Wires and an air hose run in a free loop to a moving head. We need a fixed point for the loop's still end.

Take the deck's top as z 0 and the midpoint between two M4 threads as origin; they lie at y ±7, with x outward and y rearward. The bundle is 7 mm thick, runs front to back, and must be held with a cable tie at about x 12.5, z 92.

A beam ends at y −17 and a grommet begins at y 17. The outer cover's wall is at x 32. Nearer, at x 23, y 10, a screw's 6.6 mm head stands 3 mm above the deck; it is driven from above after this part is fitted. The head travels 90 mm sideways and 91 mm forward, and the loop may pull 5 N sideways. The point should give less than 1 mm. The chamber is dry and closed. Build rate: 200 instruments a year, one in each.

One strip of 2 mm sheet with a single bend does this: a 26 mm wide foot under the two screws and an upright rising 103 mm from the deck. It leaves 4 mm to the beam and to the grommet. The upright's outer face, at x 18, clears the screw's head by 1.7 mm, and a driver with a 6 mm shank 150 mm long reaches down beside it.

At 5 N the moment at the bend is about 5 × 90 = 450 N mm. The section modulus is 26 × 2² / 6 = 17 mm³, so the stress is 26 MPa. At the loop's height the upright bends 5 × 92³ / (3 × 210,000 × 17.3) = 0.36 mm, and the foot's flexing between screws and bend adds about 0.15 mm. Aluminium of the same thickness would move three times as far, past the limit, so it is steel, zinc plated.

Two slots of 8 × 4 mm, 9 mm apart, leave a 5 mm bridge at the loop's height. The tie goes round this bridge and needs no clip or screw. The upright's inner face lies at x 16, so the middle of a 7 mm bundle tied against it comes to x 12.5.

CAD program (CadQuery, mm):

```python
"""Cable mast. Holds the fixed end of the loop of wires and hose to the head.

Drawn in the instrument's coordinates: the brief's origin lies at x 127, y 125, z 258.
"""

import cadquery as cq

CLEAR = {2: 2.4, 3: 3.4, 4: 4.5}


def grid(xs, ys):
    return [(x, y) for y in ys for x in xs]


def span(size, middle=0):
    return middle - size / 2, middle + size / 2


DECK = (254, 258)
SHEET = 2
TIE_SLOT, TIE_BRIDGE = (8, 4), 9  # two slots so far apart leave a bridge for a cable tie
MAST, MAST_SCREWS, LOOP_Z = (143, 125), grid([127], span(14, 125)), 350


t, (x, y) = SHEET, MAST

# A square bend of inner radius t joins the foot to the upright
mast = (
    cq.Workplane("XZ", origin=(0, y, 0))
    .moveTo(x - 22, DECK[1])
    .lineTo(x - t, DECK[1])
    .tangentArcPoint((2 * t, 2 * t))
    .lineTo(x + t, LOOP_Z + 11)
    .lineTo(x, LOOP_Z + 11)
    .lineTo(x, DECK[1] + 2 * t)
    .tangentArcPoint((-t, -t))
    .lineTo(x - 22, DECK[1] + t)
    .close()
    .extrude(26 / 2, both=True)
)

tie_slots = (
    cq.Workplane("YZ", origin=(x, y, LOOP_Z))
    .pushPoints(grid([0], span(TIE_BRIDGE)))
    .slot2D(*TIE_SLOT)
    .extrude(5, both=True)
)

holes = (
    cq.Workplane("XY", origin=(0, 0, DECK[1]))
    .pushPoints(MAST_SCREWS)
    .circle(CLEAR[4] / 2)
    .extrude(t)
)

result = mast.cut(tie_slots).cut(holes)
```
